Design the outline of the main circuit board for a small talking desk device. It carries the controller, sockets and three key switches, and its top edge is also the keys' end stop. In mm from the middle of the case, x across, z up, seen from the front:

- Case walls at the board: 45.6 x 40.6, radius 9.8. A rib 1 wide stands 0.8 high in the middle of the bottom wall.
- Clamped at (±17.5, ±16.6) by 1.4 screws.
- Keys at x 0 and ±9.3 must stop at z 18.13 under a 30 N slap.
- Switches at z 15.94, each with two 0.65 pegs, 2.75 apart in height.
- Leads pass the edge: right at z -9.4, plug 4.2 wide; left at z 10.4, plug 3 wide; bottom at x 8.7, plug 8.4 wide; antenna cable, 0.81 thick, at (14, 16.45).
- 10,000 a year.

The board is four-layer FR4, 1 mm thick, etched and routed. FR4 is stiff and hard enough to serve as the keys' stop, which saves a separate piece.

The outline is 45.4 mm wide with about 0.1 mm of play at each side, so the case walls locate it. The top is cut down to z 18.13 across all three keys. That makes one straight stop edge.

Each switch has two 0.75 mm holes for its pegs, so the switch sits true to that edge and does not rely on solder for its place.

The leads pass through open notches, so they can be laid in with their plugs on: 5.4 mm wide at the sides, 10 mm at the bottom, and a 1.4 mm slot for the antenna cable. A small notch clears the rib. Inner corners have 0.6 mm radii for the router. Four 1.6 mm holes pass the clamping screws.

The model, in OpenSCAD:

```openscad
// Main board, drawn flat as seen from the front: the origin is the middle of the case, y here is the case's z, and the rear face is on z = 0.

$fn = 96;

WIDTH = 50;
HEIGHT = 45;
CORNER = 12;
WALL = 2;
DRAFT = 1.5;  // textured faces
SLOPE = tan(DRAFT);
GUIDE = [1, 2];
CLEAR_D = 1.6;
CASE_SCREWS = [for (x = [-17.5, 17.5], z = [-16.6, 16.6]) [x, z]];
BOARD_T = 1;
BOARD_Y = 5.9;
BOARD_INSET = 2.3;
BOARD_CUTTER = 0.6;
BOARD_BACK = BOARD_Y + BOARD_T;
MODULE_AT = [8, 4.25];
COAX_SOCKET_AT = [6, 7.15];
COAX_PLUG_L = 2.6;
COAX_X = MODULE_AT[0] + COAX_SOCKET_AT[0];
COAX_Z = MODULE_AT[1] + COAX_SOCKET_AT[1];
LINK_X = 8.7;
LINK_SOCKET = [10, 4.25, 2.9];
CELL_SOCKET_AT = [17.75, -9.4];
SPEAKER_SOCKET_AT = [-17.75, 10.4];
PLUG_NOTCH_W = 5.4;
PLUG_NOTCH_X = 20.6;
LINK_NOTCH_Z = -16.6;
COAX_SLOT_W = 1.4;
COAX_BEND = 2.45;
COAX_SLOT_Z = COAX_Z + COAX_PLUG_L + COAX_BEND;
KEY_PITCH = 9.3;
KEY_Y = 8;
KEY_PROUD = 0.9;
KEYS_X = [-KEY_PITCH, 0, KEY_PITCH];
KEY_TOP = HEIGHT / 2 - SLOPE * KEY_Y + KEY_PROUD;
KEY_FOOT = 18.7;
KEY_RAMP = tan(5.3);
FLANGE_D = 7;
CAP_ROOF = 1.4;
BUFFER_T = 3;
ARM_ROOT_Y = 17.4;
ARM_GAP = 0.75;
ARM_W = 1.05;
SWITCH = [4.7, 3.5, 1.65];
PLUNGER = [2.6, 1, 0.9];
SWITCH_GAP = 0.1;
SWITCH_TRAVEL = 0.3;
BUFFER_GIVE = 0.5;
PEG_PITCH = 2.75;
PEG_HOLE = 0.75;
RAMP_Y = KEY_Y + FLANGE_D / 2;
BUFFER_Z = KEY_TOP - CAP_ROOF - BUFFER_T;
SWITCH_Z = BUFFER_Z - SWITCH_GAP - PLUNGER[1] - SWITCH[1] / 2;
HINGE_Y = ARM_ROOT_Y - ARM_GAP - ARM_W / 2;
KEY_LEVER = HINGE_Y - BOARD_BACK - SWITCH[2] / 2;
KEY_SWING = round(10 * atan((SWITCH_GAP + SWITCH_TRAVEL + BUFFER_GIVE) / KEY_LEVER)) / 10;
BOARD_TOP = round(100 * (KEY_FOOT + KEY_RAMP * (RAMP_Y - BOARD_Y) - tan(KEY_SWING) * (HINGE_Y - BOARD_Y))) / 100;

// Width, height and corner radius of the body's outline, set in all round.
function outline(inset = 0) = [WIDTH - 2 * inset, HEIGHT - 2 * inset, CORNER - inset];

// A rounded rectangle's sizes, set out all round.
function grown(size, by) = [size[0] + 2 * by, size[1] + 2 * by, size[2] + by];

// A centred rectangle from its width, height and corner radius.
module rounded_rectangle(size) {
    offset(r = size[2])
        square([size[0] - 2 * size[2], size[1] - 2 * size[2]], center = true);
}

module board() {
    linear_extrude(height = BOARD_T)
        difference() {
            rounded_rectangle(outline(BOARD_INSET));

            // The edge that stops the keys, with a slot for the antenna's cable
            translate([0, BOARD_TOP + HEIGHT / 2])
                rounded_rectangle([2 * COAX_X + COAX_SLOT_W, HEIGHT, BOARD_CUTTER]);
            translate([COAX_X, COAX_SLOT_Z - COAX_SLOT_W / 2 + HEIGHT / 2])
                rounded_rectangle([COAX_SLOT_W, HEIGHT, BOARD_CUTTER]);

            // Notches that pass the three plugs and hold their leads, and one for the guide rib
            for (at = [CELL_SOCKET_AT, SPEAKER_SOCKET_AT])
                translate([sign(at[0]) * (PLUG_NOTCH_X + PLUG_NOTCH_W / 2), at[1]])
                    rounded_rectangle([PLUG_NOTCH_W, PLUG_NOTCH_W, BOARD_CUTTER]);
            translate([LINK_X, LINK_NOTCH_Z - HEIGHT / 2])
                rounded_rectangle([LINK_SOCKET[0], HEIGHT, BOARD_CUTTER]);
            translate([0, WALL - HEIGHT / 2])
                rounded_rectangle(grown([GUIDE[0], GUIDE[1], 0], BOARD_CUTTER));

            for (at = CASE_SCREWS)
                translate(at)
                    circle(d = CLEAR_D);
            for (x = KEYS_X, side = [-1, 1])
                translate([x, SWITCH_Z + side * PEG_PITCH / 2])
                    circle(d = PEG_HOLE);
        }
}

board();
```
